Beside a lifter's right grip we need a carrier for two valve blocks, fixed to the handlebar, a 25 mm stainless tube.

Datum: x from the handle's middle, y from the tube's axis, negative toward the operator. Both blocks hang with their tops level with the crest of the tube, and both are 26 mm high. The front one fills x 72 to 132, y -74 to -41, and has M4 screws at x 95 and 109, y -57.5. The rear one fills x 71 to 133, y -40 to -14, with M4 screws at x 102, y -35 and -19. All screws are 30 mm long and come from below.

Two thumb buttons of 16 mm rise 10 mm above the rear block at x 86 and 118, y -27. Their valves have hexagons 15 mm across the corners. They travel 4 mm under about 10 N. 40 a year, wiped wet.

Since both blocks' tops are level with the tube's crest, one flat plate can lie across all three. It is laser cut from stainless 304 and welded to the tube.

The thickness of 6 mm comes from the buttons. They rise 10 mm, so 4 mm stand out, exactly their travel. A thumb can press them fully, yet they are low enough not to be knocked easily. The screws reach 4 mm into the plate, one diameter of M4 thread, so no nuts are needed on top.

The plate is 62 x 80 mm. It covers the blocks from y -74 and runs 6 mm past the tube's axis, which gives a weld on both sides of the crest. The button holes are 17.5 mm: 0.75 mm round each button, and wide enough for the hexagon. The four M4 threads are cut after welding, so that heat and spatter cannot spoil them. Corners have 3 mm radii, because hands pass close by.

The part in CadQuery (millimetres):

```python
"""Right console."""

import cadquery as cq

SIDES = (-1, 1)
M4 = 4

PLATE_T = 6
CONSOLE_T = PLATE_T
RIGHT_CONSOLE_Y = (-74, 6)
THUMB_HOLE = 17.5
BUTTON_BLOCK = (60, 33, 26)
BUTTON_BLOCK_AT = (102, RIGHT_CONSOLE_Y[0] + BUTTON_BLOCK[1] / 2)
HOIST_X = 16  # under the right console, behind the buttons
HOIST_AT = (BUTTON_BLOCK_AT[0], -27)
CONSOLE_TAPS = [(BUTTON_BLOCK_AT[0] + s * 7, BUTTON_BLOCK_AT[1]) for s in SIDES]
HOIST_TAPS = [(HOIST_AT[0], HOIST_AT[1] + s * 8) for s in SIDES]
THUMB_HOLES = [(HOIST_AT[0] + s * HOIST_X, HOIST_AT[1]) for s in SIDES]  # lower, raise

front, back = RIGHT_CONSOLE_Y

result = (
    cq.Workplane("XY")
    .box(BUTTON_BLOCK[0] + 2, back - front, CONSOLE_T, centered=(True, True, False))
    .translate((BUTTON_BLOCK_AT[0], (front + back) / 2, 0))
    .edges("|Z")
    .fillet(3)
    .faces(">Z")
    .workplane(origin=(0, 0, 0))
    .pushPoints(CONSOLE_TAPS + HOIST_TAPS)
    .hole(M4)
    .pushPoints(THUMB_HOLES)
    .hole(THUMB_HOLE)
)
```
